The last link of a pick-and-place robot carries the gripper and tilts it ±90°. Take as datum the point where the level tilt axis crosses the upright turning axis. The tilt drive's output flange faces away from the datum, 36.5 mm out along the tilt axis. It is 30 mm in diameter and stands 2.5 mm proud of a fixed nose. On a 22 mm circle it has six M3 threads, two of them level with the axis, and a 4 mm dowel that stands 4 mm out, 30° above the level and on the left as one faces the flange. Round the nose and flush with its end is a fixed wall, with a 3 mm hole for a zero pin 24 mm below the axis. The gripper's face is centred on the turning axis, 48 mm below the datum, with four M4 and four M3 threads on a 21 mm circle round a 6 mm hole. The motor starts 2 mm out on the flange's side, runs back past the datum and fills a radius of 33 mm about the tilt axis; the drive and the lower half of its wall fill 28 mm. All must be cleared. The load is 3 kg centred 40 mm below the face, at up to 30 m/s² with gravity. A fitter must be able to pin the axis at zero. 200 a year; low mass matters.

The drive can be gripped on one side only, yet the gripper belongs under the turning axis. That gives an L: an upright wall on the flange and a strap back under the motor. At 200 a year I mill it from 6061-T6 and anodise it.

The strap's upper face is 40 mm from the tilt axis, 7 mm clear of the motor. It is 36 mm wide and 6.5 mm thick, and 8 mm at the raised 34 mm tool face. The load's 90 N acts at most 57 mm away, so 5.1 N m gives about 20 MPa. An 8 mm gusset stiffens the inner corner, 3.5 mm clear of the fixed wall, and the outer one is cut off by 17 mm to save weight.

The wall is 12 mm thick. A recess 1.5 mm deep centres it on the flange and leaves 1 mm to the fixed nose. The dowel carries torque beside the six screws. A 3 mm hole, 24 mm below the axis, takes the zero pin.

The part in CadQuery (millimetres):

```python
"""Tilt bracket."""

import math
import cadquery as cq

TOOL_DROP = 48  # tilt axis to the tool face
CLEAR = {3: 3.4, 4: 4.5, 5: 5.5, 6: 6.6, 10: 11}
REAM_STOCK, REAM_RUN_OUT = 0.2, 0.6
TILT_ZERO_D, TILT_ZERO_R = 3, 24  # through the bracket into the fixed wall
WRIST_ADAPTER_L = 12
REDUCER_OUT = 30
REDUCER_OUT_PCD = 22
WRIST_DOWEL_D = 4
WRIST_DOWEL_ANGLE = 30
WRIST_DOWEL_DEPTH = 4.3
TILT_L, TILT_NOSE_L, OUTPUT_PROUD, OUTPUT_SINK = 12, 8, 2.5, 1.5
TILT_MOTOR_X = 2  # the tilt motor's face, from the turning axis
BRACKET_T, BRACKET_W, TOOL_T, BRACKET_KNEE, BRACKET_GUSSET = 12, 36, 8, 17, 8
TOOL_D, TOOL_BOSS, TOOL_PCD, TOOL_THREADS, TOOL_PILOT = 34, 1.5, 21, {4: 0, 3: 45}, 6  # four of each thread, from that angle on
HOUSING_X = TILT_MOTOR_X + WRIST_ADAPTER_L + TILT_L
TILT_OUT_X = HOUSING_X + TILT_NOSE_L + OUTPUT_PROUD
BRACKET_X = TILT_OUT_X - OUTPUT_SINK


def polar(r, angle):
    return r * math.cos(math.radians(angle)), r * math.sin(math.radians(angle))


def ring(pcd, count, start=0):
    return [polar(pcd / 2, start + k * 360 / count) for k in range(count)]


def turned(*profile):
    """The solid of revolution about z of (radius, z) points."""
    return cq.Workplane("XZ").polyline(profile).close().revolve(360, (0, 0, 0), (0, 1, 0)).val()


def reamed(d, depth):
    """The room of a blind reamed hole, with what the drill leaves under it."""
    r, deep = (d - REAM_STOCK) / 2, depth + REAM_RUN_OUT
    return turned((0, 0), (d / 2, 0), (d / 2, -depth), (r, -depth), (r, -deep), (0, -deep - r * math.tan(math.radians(20))))


OUTPUT_HOLES = ring(REDUCER_OUT_PCD, 6)
OUTPUT_DOWEL = polar(REDUCER_OUT_PCD / 2, WRIST_DOWEL_ANGLE)


def recess(d, depth):
    """The room of a centring recess under z = 0, with its lead-in."""
    return turned((0, 0), (d / 2 + 0.3, 0), (d / 2, -0.3), (d / 2, -depth), (0, -depth))


def bracket_side():
    """The tilt bracket seen across the tilt axis, which runs along x through the origin."""
    r, out, top = BRACKET_W / 2, BRACKET_X + BRACKET_T, TOOL_T - TOOL_DROP
    return [(BRACKET_X, r), (BRACKET_X, top + BRACKET_GUSSET), (BRACKET_X - BRACKET_GUSSET, top), (-r, top), (-r, -TOOL_DROP), (out - BRACKET_KNEE, -TOOL_DROP), (out, BRACKET_KNEE - TOOL_DROP), (out, r)]


BRACKET_FACE = cq.Plane(origin=(BRACKET_X, 0, 0), xDir=(0, -1, 0), normal=(-1, 0, 0))
R, REACH = BRACKET_W / 2, 2 * TOOL_DROP

# straps with a half round about the tilt axis and about the tool axis
upright = (
    cq.Workplane(BRACKET_FACE)
    .moveTo(-R, -REACH)
    .lineTo(-R, 0)
    .threePointArc((0, R), (R, 0))
    .lineTo(R, -REACH)
    .close()
    .extrude(REACH, both=True)
)
foot = (
    cq.Workplane("XY")
    .moveTo(REACH, -R)
    .lineTo(0, -R)
    .threePointArc((-R, 0), (0, R))
    .lineTo(REACH, R)
    .close()
    .extrude(REACH, both=True)
)

bracket = (
    cq.Workplane("XZ")
    .polyline(bracket_side())
    .close()
    .extrude(BRACKET_W / 2, both=True)
    .intersect(upright)
    .intersect(foot)
)

# the tool face stands proud of the strap
tool_face = cq.Workplane("XY", origin=(0, 0, -TOOL_DROP))
bracket = bracket.cut(tool_face.circle(2 * TOOL_DROP).circle(TOOL_D / 2).extrude(TOOL_BOSS))

output_face = cq.Workplane(BRACKET_FACE)
bracket = (
    bracket
    .cut(cq.Workplane(obj=recess(REDUCER_OUT, OUTPUT_SINK).moved(BRACKET_FACE.location)))
    .cut(output_face.pushPoints(OUTPUT_HOLES).circle(CLEAR[3] / 2).extrude(-BRACKET_T))
)

dowel_place = BRACKET_FACE.location * cq.Location(cq.Vector(*OUTPUT_DOWEL, -OUTPUT_SINK))
bracket = (
    bracket
    .cut(cq.Workplane(obj=reamed(WRIST_DOWEL_D, WRIST_DOWEL_DEPTH).moved(dowel_place)))
    .cut(output_face.center(0, -TILT_ZERO_R).circle(TILT_ZERO_D / 2).extrude(-BRACKET_T))
)

for m, start in TOOL_THREADS.items():
    bracket = bracket.cut(tool_face.pushPoints(ring(TOOL_PCD, 4, start)).circle(m / 2).extrude(TOOL_T))
bracket = bracket.cut(tool_face.circle(TOOL_PILOT / 2).extrude(TOOL_T))

result = bracket
```
